Service staff reach the fan, the mains inlet and the cables of a machine's cabinet through an opening in its rear panel, and this hatch closes it. The opening is 534 mm wide and 364 high with 8 mm corners. Measured from its middle, the panel has M4 threads at 0 and 275 mm to each side, 190 mm above and below, six in all. The hatch lies on the panel's flat outer face. It carries no load beyond a knock, must need a tool to open because there is mains voltage behind it, and is handled by its edges. It is used indoors, and 200 are needed a year.

A flat sheet is enough, since six screws hold it against a flat panel. It is laser-cut from 1.52 mm DC01, with no folds, then deburred and coated.

The threads lie 8 mm outside the opening. I let the sheet run another 8 mm past them, so it laps the opening by 16 mm all round and measures 566 x 396 mm. The corners are rounded to 4 mm, because people hold it there.

The six holes are 4.5 mm for M4, which leaves a quarter of a millimetre each way for the panel's errors. The screws mean a tool is always needed.

With plain screws the hatch would have no sure path to earth: its coat lies against the panel and under the screws' heads, so a loose mains wire could make it live. I therefore put an M4 toothed lock washer under each of the six heads, with its teeth on the inside, where the head presses on them. It bites through the coat and joins the hatch, through the screws and the nuts pressed into the panel, to the earthed frame. The washer takes about half a millimetre of the screw's length; an M4 x 6 still reaches 4 mm past the hatch, and panel and nut together are 3.5 mm thick. I ask the panel's designer to keep the six threads free of paint. Whenever the hatch is put back, all six washers go back with it.

The model, in CadQuery:

```python
"""Rear hatch. Comes off to reach the fan, the mains inlet and the cables in the cabinet.

Drawn lying flat about its middle: its height runs along y, and the face toward the panel is on z = 0.
"""

import cadquery as cq

SHEET = 1.52
CLEAR = {3: 3.4, 4: 4.5, 5: 5.5, 6: 6.6, 8: 9}
REAR_CUT = (534, 364)
REAR_LAP = 16


def both(size):
    return (-size / 2, size / 2)


REAR_SCREWS = [(x, z) for x in (0, *both(REAR_CUT[0] + REAR_LAP)) for z in both(REAR_CUT[1] + REAR_LAP)]

hatch = (
    cq.Workplane("XY")
    .rect(*[size + 2 * REAR_LAP for size in REAR_CUT])
    .extrude(SHEET)
    .edges("|Z")
    .fillet(4)
    .faces(">Z")
    .workplane(origin=(0, 0, SHEET))
    .pushPoints(REAR_SCREWS)
    .hole(CLEAR[4])  # toothed washers under the screws' heads earth the hatch
)

result = hatch
```
